The body of a closed servo motor holds the stator, joins the two end bells and sheds about 150 W. Measure from its front face; y is up.

- End bells: their joint faces are 125 mm apart. The front spigot is 78.94 mm across and 10.1 mm long, the rear one 80.94 mm and 5 mm.
- M4 screws: front at (23.2, 40.6) mm and its quarter turns; rear at (±24.4, 36.8) and (±25.6, -36) mm. No thread may open to the inside.
- Stator: steel, 80.15 mm outside, from 27.1 to 103.1 mm, put in from the rear. A notch 3.1 mm wide at the bottom, down to radius 38.2 mm, sets its angle.
- It must hold 11.1 N m at 105 °C.
- M6 mounting screws in 7 mm holes, on a 100 mm circle at 45°, sit with 12 mm washers beside the front end and need a key from behind.
- Within 100 mm square; hosed down; 12,000 a year.

One section can serve the whole length, so the housing is extruded 6063-T6, sawn, bored in one chucking and painted outside. Aluminium carries the heat to the flange and keeps the part light.

The section is 88.8 mm high, and as wide over its side lobes. Its corners are hollowed to an 87.2 mm circle, which gives a key a straight run. A centred washer clears the hollow's flanks by only 0.06 mm, so painted parts may need the screw's play in its hole. The metal left between the corners holds the M4 threads, all blind and 13 mm deep.

The stator bore is 80 mm, a 0.15 mm shrink fit. At 105 °C half of it is left: 0.075 / 80 × 70,000 = 66 MPa of hoop stress in the 3.4 mm side wall. That presses with 5.6 MPa and holds some 300 N m at a friction of 0.1, allowing for the stator's own give. The 79 mm front bore leaves a shoulder that stops the stack. A 3 mm hole through the underside takes a dowel for the notch, pressed in with sealant because it pierces the wall. The rear 10 mm is opened to 81 mm for the spigot.

The model, in CadQuery:

```python
"""Housing."""

import math

import cadquery as cq

PRESS = 0.02
LEAD_IN = 0.5
FLANGE_T = 9.9
FRONT_REGISTER, REAR_REGISTER = 79, 81
HOUSING_L, HOUSING_W, HOUSING_D, SIDE_FLATS = 125, 88.8, 89, 86.8
CORNER_D = 87.2  # an ISO 7089 M6 washer lies flat round each mounting hole
LOBE_EDGE, LOBE_R = 29.3, 3
FLUTE_EDGE, FLUTE_R = 18.3, 1.5
TIE_X = 23.2
TIE_Y = 40.6
UPPER_TIE = (24.4, 36.8)
LOWER_TIE = (25.6, -36)
TIE_THREAD = 13
SPIGOT_L = 5
STACK_AT = 37
STATOR_D = 80
DOWEL_D = 3
DOWEL_L = 6
DOWEL_AT = 108
TIE_SCREWS = [(TIE_X, TIE_Y), (-TIE_Y, TIE_X), (-TIE_X, -TIE_Y), (TIE_Y, -TIE_X)]
REAR_TIE_SCREWS = [(side * x, y) for x, y in (UPPER_TIE, LOWER_TIE) for side in (1, -1)]


def bore(points):
    """A bore about z, from (diameter, z)."""
    half = [(0, points[0][1]), *[(d / 2, z) for d, z in points], (0, points[-1][1])]
    return cq.Workplane("XZ").polyline(half).close().revolve(360, (0, 0, 0), (0, 1, 0))


HOUSING_BORE_PROFILE = [(REAR_REGISTER + 2 * LEAD_IN, HOUSING_L), (REAR_REGISTER, HOUSING_L - 2 * LEAD_IN), (REAR_REGISTER, HOUSING_L - 2 * SPIGOT_L),
                        (STATOR_D, HOUSING_L - 2 * SPIGOT_L - 2), (STATOR_D, STACK_AT - FLANGE_T), (FRONT_REGISTER, STACK_AT - FLANGE_T),
                        (FRONT_REGISTER, 2 * LEAD_IN), (FRONT_REGISTER + 2 * LEAD_IN, 0)]


def housing_extrusion():
    """The extrusion: a tube with hollowed corners, a flat top and bottom, and on each side a flat band between two lobes."""
    half, flat, radius = HOUSING_W / 2, SIDE_FLATS / 2, HOUSING_D / 2
    hollow = math.sqrt((CORNER_D / 2) ** 2 - LOBE_EDGE ** 2)
    hollow_mid = CORNER_D / 2 * math.sqrt(0.5)
    # Each flute runs in at 45 degrees from its lobe to the round of the tube
    run = half - FLUTE_EDGE
    flute_y = (math.sqrt(2 * radius ** 2 - run ** 2) - run) / 2
    flat_y = math.sqrt(radius ** 2 - flat ** 2)
    mid_y = (flute_y + flat_y) / 2
    quarter = (
        cq.Workplane("XY")
        .lineTo(0, half)
        .lineTo(LOBE_EDGE, half)
        .lineTo(LOBE_EDGE, hollow)
        .threePointArc((hollow_mid, hollow_mid), (hollow, LOBE_EDGE))
        .lineTo(half, LOBE_EDGE)
        .lineTo(half, FLUTE_EDGE)
        .lineTo(flute_y + run, flute_y)
        .threePointArc((math.sqrt(radius ** 2 - mid_y ** 2), mid_y), (flat, flat_y))
        .lineTo(flat, 0)
        .close()
        .extrude(HOUSING_L)
    )
    quarter = (
        quarter.edges("|Z")
        .filter(lambda e: e.Center().x > 1 and e.Center().y > FLUTE_EDGE + 1)
        .fillet(LOBE_R)
    )
    quarter = (
        quarter.edges("|Z")
        .filter(lambda e: e.Center().x > 1 and 1 < e.Center().y < FLUTE_EDGE + 1)
        .fillet(FLUTE_R)
    )
    return quarter.mirror("XZ", union=True).mirror("YZ", union=True)


front_threads = cq.Workplane("XY").pushPoints(TIE_SCREWS).circle(2).extrude(TIE_THREAD)
rear_threads = (
    cq.Workplane("XY", origin=(0, 0, HOUSING_L - TIE_THREAD))
    .pushPoints(REAR_TIE_SCREWS)
    .circle(2)
    .extrude(TIE_THREAD)
)

housing = (
    housing_extrusion()
    .cut(bore(HOUSING_BORE_PROFILE))
    .cut(front_threads)
    .cut(rear_threads)
    # The stator's dowel sits in the underside
    .copyWorkplane(cq.Workplane("XZ", origin=(0, -HOUSING_W / 2, DOWEL_AT - FLANGE_T)))
    .pushPoints([(0, 0)])
    .cskHole(DOWEL_D - PRESS, DOWEL_D + 0.6, 90, DOWEL_L)
)

result = housing
```
